Two steel side plates, each 1.2 mm thick, carry a breaker's switching mechanism. Three identical pins must hold their inner faces 20.4 mm apart and serve as pivots and a stop.

The plates have 2.7 mm holes. One pin carries a 2 mm thick swinging cradle at mid-length, bored 3.6 mm, which loads it with about 120 N. One carries light levers bored 3.6 and 3.7 mm. The last stops the cradle and a contact arm when the breaker trips. Outside each plate there is 1.9 mm to the case wall. The joint must stay tight for 10,000 operations without service. Yearly need: 300,000.

Spacing the plates and carrying the pivots can be one job if the pin has shoulders. The body is 3.5 mm in diameter and 20.4 mm long, which gives the levers 0.1 to 0.2 mm of play. Each end steps down to a 2.6 mm tail, leaving a 0.45 mm ledge for the plate to seat on.

The tail passes through the plate and is spun into a head 3.9 mm wide and 0.5 mm high, well inside the 1.9 mm of room. A screw could work loose; this cannot be undone.

With 120 N at mid-span over about 21.6 mm, the moment is 650 N mm and the stress about 154 MPa. Cold-headed C10C carries that and is still soft enough to spin. Blows on the stop pin are to be proved in the endurance test.

The part in FreeCAD (millimetres):

```python
"""Frame pin."""

import FreeCAD as App
import Part
from FreeCAD import Vector

STAY_D = 3.5
STAY_TAIL = 2.6
HEAD_H = 0.5
FRAME_T = 1.2
FRAME_X = 10.2


def stepped(z, *steps):
    """A round piece from z upward, in steps (diameter, length)."""
    pieces = []
    for d, length in steps:
        pieces.append(Part.makeCylinder(d / 2, length, Vector(0, 0, z)))
        z += length
    return pieces[0].multiFuse(pieces[1:]).removeSplitter()


def spun(d, grip, blank):
    """Steps of a pin's tail through a plate, with its head spun over or still standing."""
    return [(d, grip + HEAD_H * 1.5 ** 2)] if blank else [(d, grip), (1.5 * d, HEAD_H)]


blank = False
d = STAY_D
half = FRAME_X
tail = spun(STAY_TAIL, FRAME_T, blank)

result = stepped(-half - sum(length for _, length in tail), *tail[::-1], (d, 2 * half), *tail)
Part.show(result)
```
